A sensor in the tip of each pallet-truck fork needs its 4 mm lead, with an M8 plug already moulded on, brought back to the truck past a moving lift linkage. The fork is a steel channel 1040 mm long with a welded-on tip, an inner bend radius of 8 mm and a 12 mm steel bulkhead across its root. In that bend there is room for 19 mm from the side wall, where the linkage sweeps past, and for 17 mm below the top's underside, where a stiffener begins. The lead has to come out behind the bulkhead and be replaceable without cutting the plug off. Expect grit and wet floors now and then. With one in each fork, the year's need is 600.

Replacing the lead with its plug on means a smooth, continuous passage, so clips along the fork won't do. A plain tube guards the cable from the linkage as well.

The size follows from the corner. A tube of 16 mm has the same 8 mm radius as the fork's inner bend, so it nests there against top and side, and stays inside both room limits. A 2 mm wall leaves a 12 mm bore for the M8 plug.

S235 tube is sawn to length and stitch welded to the fork, then powder coated with it. Its 1052 mm run from 4 mm behind the bulkhead to 4 mm short of the tip's joint, which leaves that joint free for its weld. The ends are square and plain; push-in bushes in the bore keep the cable off the cut edges.

The part in CadQuery (millimetres):

```python
"""Fork conduit."""

import cadquery as cq

TIP_Y = 1040
BULKHEAD_T = 12
CONDUIT = (16, 2, TIP_Y + BULKHEAD_T)


def tube(d, wall, length):
    return cq.Workplane("XY").circle(d / 2).circle(d / 2 - wall).extrude(length)


result = tube(*CONDUIT)
```
